Please design the top tube of a bicycle frame. It runs level between the head tube (31.75 mm outside) and the seat tube (28.6 mm outside). Measured along its own centre line, their axes are 551.8 mm apart. Both lean back: the head tube stands at 70 degrees to the horizontal, the seat tube at 71. At each end a lug with a 25.55 mm socket surrounds the joint and reaches about 52 mm from the crossing of the axes.

The worst load comes from the fork, 450 N fore and aft at the axle, many times over. It tries to turn the head tube, and this tube holds that by bending, together with the down tube, which is 28.6 x 1 mm and 595 mm long and meets the head tube 49 mm lower. The frame lives outdoors. We build 20,000 a year, and the shop can't butt or taper tube.

The sockets set the outside at 25.4 mm, which leaves 0.075 mm a side for braze to creep in. That leaves the wall to choose. The centre lines of this tube and the down tube cross just ahead of the head tube, 0.46 m up the steering axis from the axle. Forces along the tubes can't hold the 207 Nm that 450 N makes about that point, so both tubes must bend. Shared by stiffness over length, some 43% or 89 Nm falls to this tube, and about 65 Nm of bending is left where the lug ends. With a 1 mm wall the section modulus is 450 mm³, so that gives 144 MPa, and some 0.2 kN along the tube adds 3. That stress reverses with every push and pull at the axle, so fatigue sets the limit and not the yield of 355. Smooth S355 stands about 235 MPa either way, half its tensile strength of at least 470, and the edge of a brazed lug can halve that again, to some 115. At 147 MPa the 1 mm wall in S355 misses that by more than a quarter, so the steel must change. The same tube in 25CrMo4, with a tensile strength of at least 650 as brazed, stands some 160 by the same rule. That is a narrow margin, and the 1 mm wall needs a fatigue test on a brazed frame before it is settled.

A plain stock tube suits a shop that can't butt. It is sawn to length, then mitred at both ends in a jig so the two cuts stay in line. The mitres follow the neighbours' round walls at 70 and 71 degrees, each cut 0.15 mm larger in diameter than the tube it meets. The ends therefore sit close around the head and seat tubes, and braze can fill the joint inside the lug as well. Paint follows brazing.

The part in FreeCAD (millimetres):

```python
"""Top tube, drawn upright: z runs rearward along its centre line from the head tube's axis, and +x is its underside on the bicycle."""

from math import radians, sin, cos, tan
import FreeCAD as App
import Part
from FreeCAD import Vector

WHEEL_R = 336
DROP = 60
FRONT_CENTRE = 614
HEAD_ANGLE, SEAT_ANGLE, FORK_OFFSET, TOP_TUBE_HEIGHT = 70, 71, 70, 762
GAP = 0.15
HEAD_TUBE = (31.75, 1.2)
TOP_TUBE = (25.4, 1)
MAIN_TUBE = (28.6, 1)
HEAD_X = -FRONT_CENTRE + FORK_OFFSET * sin(radians(HEAD_ANGLE))
HEAD_Z = WHEEL_R - FORK_OFFSET * cos(radians(HEAD_ANGLE))
TOP_JOINT_X = HEAD_X + (TOP_TUBE_HEIGHT - HEAD_Z) / tan(radians(HEAD_ANGLE))
SEAT_JOINT_X = (TOP_TUBE_HEIGHT - (WHEEL_R - DROP)) / tan(radians(SEAT_ANGLE))
TOP_LENGTH = SEAT_JOINT_X - TOP_JOINT_X


def rod(d, angle, z):
    cylinder = Part.makeCylinder(d / 2, 80, Vector(0, 0, -40))
    cylinder.rotate(Vector(0, 0, 0), Vector(0, 1, 0), -angle)
    cylinder.translate(Vector(0, 0, z))
    return cylinder


outer = Part.makeCylinder(TOP_TUBE[0] / 2, TOP_LENGTH)
bore = Part.makeCylinder(TOP_TUBE[0] / 2 - TOP_TUBE[1], TOP_LENGTH)
result = outer.cut(bore)

# mitres
# the half turn keeps the rod's seam line off the mitred face
result = result.cut(rod(HEAD_TUBE[0] + GAP, HEAD_ANGLE + 180, 0))
result = result.cut(rod(MAIN_TUBE[0] + GAP, SEAT_ANGLE, TOP_LENGTH))

Part.show(result)
```
